- Two of these carry a wire feeder on a robot's column, one under each long side. Yearly need: 800.
- Datum: the feeder's middle, lengthwise.
- Above: a 3 mm shelf, then the feeder's base with M8 threads at −85 and +85 mm over each beam. Screws can only come from below.
- Below: one steel arm, 50 mm wide, crosses under the beam with its middle at +125 mm. The beam becomes one piece with it and hangs free from there back.
- There are exactly 30 mm between the shelf's underside and the arm's top.
- Feeder and shelf weigh about 16 kg, shared by the two; allow three times that for shocks.
- Weld fume and spatter.

The beam hangs from one end, so it wants a closed section that welds well. I take S235 tube, 40 wide, 30 high and 3 mm in the wall; the height is given. It is sawn to 300 mm, so its end comes flush with the arm's far side at +150 mm and the whole 50 mm is there to weld.

The holes do the rest. In the top wall, two of 9 mm at ±85 mm pass the M8 screws. Under each, the bottom wall has a 15 mm hole that lets the 13 mm head through. The head then clamps the top wall alone, and an M8 × 16 screw reaches 10 mm into the feeder without squeezing the tube.

With shocks each beam carries about 240 N, centred 100 mm from the arm's edge. That is 24 N m, under 10 MPa even at the holes. The tube is drilled in a jig, and coated after welding.

The model, in OpenSCAD:

```openscad
// Feeder beam. It is drawn along Z, with the feeder's middle at z = 0 and its top toward +Y.

$fn = 96;
eps = 0.01;

clearance = 9;  // for M8
feeder_screws = 170;  // between the feeder's screws, along the beam

wide = 40;
high = 30;
wall = 3;
long = 300;

module oblong(long, wide, radius) {
    offset(r = radius)
        square([long - 2 * radius, wide - 2 * radius], center = true);
}

module tube_piece(wide, high, wall, long) {
    linear_extrude(height = long, center = true)
        difference() {
            oblong(wide, high, wall + 1);
            oblong(wide - 2 * wall, high - 2 * wall, 1);
        }
}

// Holes through one wall: the upper at side = 1, the lower at side = -1.
module drilled(side, d, depth) {
    for (u = [-1, 1] * feeder_screws / 2)
        translate([0, 0, u])
            rotate([-90 * side, 0, 0])
                translate([0, 0, high / 2 - depth])
                    cylinder(d = d, h = depth + eps);
}

difference() {
    tube_piece(wide, high, wall, long);
    drilled(1, clearance, wall + 1);
    drilled(-1, 15, wall + 1);  // the screws' heads pass the lower wall
}
```
